- Holds the lift motor of a robot arm over an opening in the arm's deck, and lets it slide to tension a belt. 400 a year.
- Datum: motor axis at the deck. The opening is 88 mm wide; the deck is 120 mm wide in all.
- M5 threads in the deck at ±26 mm along the arm and ±52 mm across.
- Motor on top, shaft down: 80 mm square, 70 mm spigot, four M6 screws from above on a 90 mm circle, 3.1 kg. Its pulley, 66 mm across, must pass through.
- Travel along the arm: at least 2 mm each way.
- An M5 tension screw, 5 mm above the deck, pushes on the front edge from a bracket 54 mm ahead. Other parts begin 50 mm behind.
- The belt pulls 260 N forward.
- Indoors, under a cover.

This is a flat bridge with slots, so it is laser-cut from 6.35 mm mild steel and zinc-plated. Only the motor's M6 threads are drilled and tapped, in a jig.

The thickness answers two needs. It gives the M6 screws about one diameter of thread, and it puts metal in front of the tension screw's axis, 5 mm above the deck. A 3 mm sheet would let that axis pass over the edge.

At 84 x 118 mm the plate covers both ledges and keeps room to slide at either end. Four slots, 5.5 mm wide, allow 2.5 mm each way. They lie outside the 80 mm motor, so their screws can be tightened from above with the motor in place. The centre hole is 70.3 mm: it locates the spigot and passes the pulley.

CAD program (FreeCAD, mm):

```python
"""Motor plate."""

import math
import FreeCAD as App
import Part
from FreeCAD import Vector

CLEARANCE = {3: 3.4, 4: 4.5, 5: 5.5, 6: 6.6, 10: 11}
THICK_PLATE = 6.35
LEDGE_Y = 52
MOTOR_PLATE_L = 84
MOTOR_PLATE_SLOTS = 52
PLATE_HALF = 59
SLOT_TRAVEL = 5

# Catalogue sizes of an AC servo motor.
LIFT_SERVO = {"spigot": 70, "pcd": 90, "screw": 6}  # 750 W with brake


def circle_of(pcd, count, start=0):
    return [polar(pcd / 2, start + 360 * k / count) for k in range(count)]


def polar(r, angle):
    return r * math.cos(math.radians(angle)), r * math.sin(math.radians(angle))


def pairs(xs, y):
    return [(x, side * y) for x in xs for side in (1, -1)]


def corners(length, width):
    return pairs((-length / 2, length / 2), width / 2)


def pad(length, width, radius, thickness):
    box = Part.makeBox(length, width, thickness, Vector(-length / 2, -width / 2, 0))
    upright = [e for e in box.Edges if e.BoundBox.ZLength > thickness / 2]
    return box.makeFillet(radius, upright)


def holed(plate, d, places):
    """A plate less round through holes."""
    return plate.cut([Part.makeCylinder(d / 2, THICK_PLATE, Vector(x, y, 0)) for x, y in places])


def slot(x, y, travel, width):
    h, r = travel / 2, width / 2
    a, b = Vector(x - h, y - r, 0), Vector(x + h, y - r, 0)
    c, d = Vector(x + h, y + r, 0), Vector(x - h, y + r, 0)
    outline = Part.Wire([
        Part.LineSegment(a, b).toShape(),
        Part.Arc(b, Vector(x + h + r, y, 0), c).toShape(),
        Part.LineSegment(c, d).toShape(),
        Part.Arc(d, Vector(x - h - r, y, 0), a).toShape(),
    ])
    return Part.Face(outline).extrude(Vector(0, 0, THICK_PLATE))


def slotted(plate, places):
    """A plate less the slots in which it slides to tension its belt."""
    return plate.cut([slot(x, y, SLOT_TRAVEL, CLEARANCE[5]) for x, y in places])


LIFT_SERVO_TAPS = circle_of(LIFT_SERVO["pcd"], 4, 45)

part = pad(MOTOR_PLATE_L, 2 * PLATE_HALF, 4, THICK_PLATE)
part = holed(part, LIFT_SERVO["spigot"] + 0.3, [(0, 0)])
part = slotted(part, corners(MOTOR_PLATE_SLOTS, 2 * LEDGE_Y))
part = holed(part, LIFT_SERVO["screw"], LIFT_SERVO_TAPS)

result = part
Part.show(result)
```
